- Front and right side of a low box that covers a laser chamber on the deck of a tube-marking machine.
- Datum: x rightward from the inner face of a service door, y forward from the rear wall, z up from the deck.
- The door shuts against the box's left end at x = 0.
- The chamber fills x = 155 to 217, y = 56 to 190; screw heads stand 3 proud of its front.
- An opening in the rear wall, x = 147 to 227 and up to z = 38, must be covered.
- A flat aluminium top is joined on permanently, its underside at z = 59.
- A rack tray has its left edge at x = 247, from y = 64 forward, with an 8 mm corner radius. Leave fingers as much room beside it as you can, most of all toward the front.
- Loads: a leaning hand. Wiped often. 60 a year.

Two sides of a box that gets a welded top need one strip and one bend, so this is 2 mm 5052, laser-cut and folded. The alloy welds well to an aluminium top.

The strip is 59 mm high. Its front leg runs 219 mm from the door, with its outer face at y = 204. That leaves 12 mm to the chamber, or 9 to the screw heads.

The right leg can't run straight back from there, because it would cut across the opening in the rear wall. Set far enough right to run straight, it would leave at most 18 mm beside the tray, at the front too. So it slants: the bend is 79 degrees, and the leg passes the chamber's corner at 2.6 mm and the tray's rear corner at about 2.4. At the front it leaves 28 mm for fingers. It ends at least 0.6 mm before the rear wall, so the box drops in without scraping.

The part in CadQuery (millimetres):

```python
"""Box wall. Here the door's inner face lies at x = -387 and the rear wall at y = 176, and y runs rearward: the brief's x is x + 387, its y is 176 - y, and z is the same."""

import cadquery as cq

HALF_W = 390
Z_SILL = 271
SKIN = 2
PLATE = 3
GAP = 1
WALL_Y = 176
DECK_T = 6
Z_DECK = Z_SILL + DECK_T
Z_BOX, BOX_FRONT_Y, BOX_RIGHT = 338, -28, (-168, -129)
UP = cq.Vector(0, 0, 1)

BOX_PATH = ((PLATE - HALF_W, BOX_FRONT_Y), (BOX_RIGHT[0], BOX_FRONT_Y), (BOX_RIGHT[1], WALL_Y - GAP))  # the service door shuts against its left end

start, bend, end = (cq.Vector(*p) for p in BOX_PATH)
m = UP.cross((bend - start).normalized())
n = UP.cross((end - bend).normalized())
inner_bend = bend + (m + n) * (SKIN / (1 + m.dot(n)))

wall = (
    cq.Workplane("XY")
    .polyline([start, bend, end, end + n * SKIN, inner_bend, start + m * SKIN])
    .close()
    .extrude(Z_BOX - SKIN - Z_DECK)
)
for corner, radius in ((bend, 2 * SKIN), (inner_bend, SKIN)):
    middle = corner + UP * ((Z_BOX - SKIN - Z_DECK) / 2)
    wall = wall.edges("|Z").edges(cq.selectors.NearestToPointSelector(middle.toTuple())).fillet(radius)

result = wall
```
